Two adjustable stops end the 200 mm stroke of a tool magazine's carriage, which makes 600 pieces a year. Each sits in an M10 thread parallel to the stroke, one in an aluminium frame 12.5 mm thick and one in a steel bracket 16 mm thick, is locked there by a nut 5 mm high, and halts a steel ear on the carriage 15 mm from the frame or 14 mm from the bracket. It must hold a polyurethane buffer, 9 mm across and 5 mm long, that gives by 1 mm before steel meets steel; the cylinder presses with 563 N, a stroke without air cushioning may strike with an estimated 5 kN, still to be tested, and the frame leaves 12 mm beside the screw's axis.

The screw has to be soft at first touch and exact at rest. A pocket 4 mm deep in its head lets the 5 mm buffer stand 1 mm proud; then the ear meets the steel rim, which fixes the position. The pocket is 11.5 mm wide because the buffer, squeezed to 4 mm, spreads to 9 x √(5/4) = 10 mm.

Length is tight at the bracket: 6 mm of head, 3 mm of thread relief and the 5 mm nut fill the 14 mm. The 20 mm shank then leaves 12 mm in the bracket and 11 mm in the frame.

In the relief, 7.75 mm across or 47 mm², a blow of 5 kN gives 5000 / 47 = 106 MPa. It also bends the 2 mm floor under the pocket, so that blow is to be tested.

I turn it from hexagon bar, so the 17 mm flats for the spanner need no milling. Their corners reach 9.8 mm from the axis, inside the 12 mm. It is blackened.

The part in OpenSCAD (millimetres):

```openscad
// Stop screw.

$fn = 96;

STOP_FLATS = 17;
STOP_HEAD = 6;
STOP_L = 20;
STOP_POCKET = [11.5, 4];  // diameter, depth
PITCH = [[3, 0.5], [4, 0.7], [5, 0.8], [6, 1], [8, 1.25], [10, 1.5], [12, 1.75]];
eps = 0.01;

// Revolves points of (diameter, z) about the z axis.
module turned(profile) {
    rotate_extrude()
        polygon([for (p = profile) [p[0] / 2, p[1]]]);
}

module hexagon(flats, height) {
    cylinder(h = height, r = flats / 2 / cos(30), $fn = 6);
}

// Stands on z = 0, with its corners turned off at the top.
module hexagon_head(flats, height) {
    difference() {
        hexagon(flats, height);
        turned([
            [flats - 1 - 2 * eps, height + eps],
            [2 * flats, height + eps],
            [2 * flats, height - (flats + 1) / 2]
        ]);
    }
}

// Hangs from z = 0, with a relief under the shoulder and a chamfer to below its root.
module threaded_stud(d, length) {
    pitch = lookup(d, PITCH);
    turned([
        [0, eps],
        [d - 1.5 * pitch, eps],
        [d - 1.5 * pitch, -2 * pitch],
        [d, -2 * pitch],
        [d, 0.8 * pitch - length],
        [d - 1.6 * pitch, -length],
        [0, -length]
    ]);
}

module drilled(d, depth) {
    translate([0, 0, -depth])
        cylinder(h = depth + eps, d = d);
}

difference() {
    union() {
        hexagon_head(STOP_FLATS, STOP_HEAD);
        threaded_stud(10, STOP_L);
    }
    translate([0, 0, STOP_HEAD])
        drilled(STOP_POCKET[0], STOP_POCKET[1]);
}
```
